Design the pull for the door of a bench-top drying cabinet. The door is held shut by a magnetic strip and has no latch, so one hand simply pulls it open.

- It sits upright on the door's left stile, a 20 mm square aluminium tube with 3 mm walls.
- Two 4.5 mm holes run through both walls of the stile, 96 mm apart, countersunk for M4 at the back.
- The front of the door must show no fixings.
- Pull: about 20 N in use, and 25 N at most.
- It may stand out up to 70 mm from the stile, as the bench space is limited.
- Fingers must fit behind it.
- It is touched daily and wiped with water and detergent.
- 600 a year, one per cabinet, with no welding.

A bow of 10 mm round rod does the job in one piece. It is stainless steel 304, bent twice, then drilled and tapped in both ends and powder coated. At 600 a year it needs no mould.

The legs stand 96 mm apart to match the stile. M4 x 25 countersunk screws come from behind through the 20 mm tube and reach 5 mm into the legs, so nothing shows in front. The thread is 8 mm deep, in a hole drilled to 10 mm.

Strength doesn't set the rod's diameter: 25 N in the middle gives at most 25 x 96/4 = 600 N mm, or 600/98 = 6 N/mm². At 10 mm it leaves 3 mm of steel round the M4 threads.

The grip's centre line stands 23 mm out. That leaves 18 mm behind it for the fingers, and the whole handle stands out 28 mm. With a 12 mm bend radius each leg keeps 11 mm straight, enough for the 10 mm hole.

The part in CadQuery (millimetres):

```python
"""Handle, drawn lying down: x runs along the stile, z out from its front face."""

import cadquery as cq

HANDLE_D, HANDLE_SPAN, HANDLE_OUT, HANDLE_R, HANDLE_TAP = 10, 96, 23, 12, 8

path = (
    cq.Workplane("XZ")
    .moveTo(-HANDLE_SPAN / 2, 0)
    .lineTo(-HANDLE_SPAN / 2, HANDLE_OUT - HANDLE_R)
    .tangentArcPoint((HANDLE_R, HANDLE_R))
    .lineTo(HANDLE_SPAN / 2 - HANDLE_R, HANDLE_OUT)
    .tangentArcPoint((HANDLE_R, -HANDLE_R))
    .lineTo(HANDLE_SPAN / 2, 0)
)
handle = cq.Workplane("XY", origin=(-HANDLE_SPAN / 2, 0, 0)).circle(HANDLE_D / 2).sweep(path)

# M4 at the standard 96 mm handle centres
centres = cq.Workplane("XY").rarray(HANDLE_SPAN, 1, 2, 1)
handle = handle.cut(centres.circle(2).extrude(HANDLE_TAP))
centres = cq.Workplane("XY").rarray(HANDLE_SPAN, 1, 2, 1)
handle = handle.cut(centres.circle(1.65).extrude(HANDLE_TAP + 2))

result = handle
```
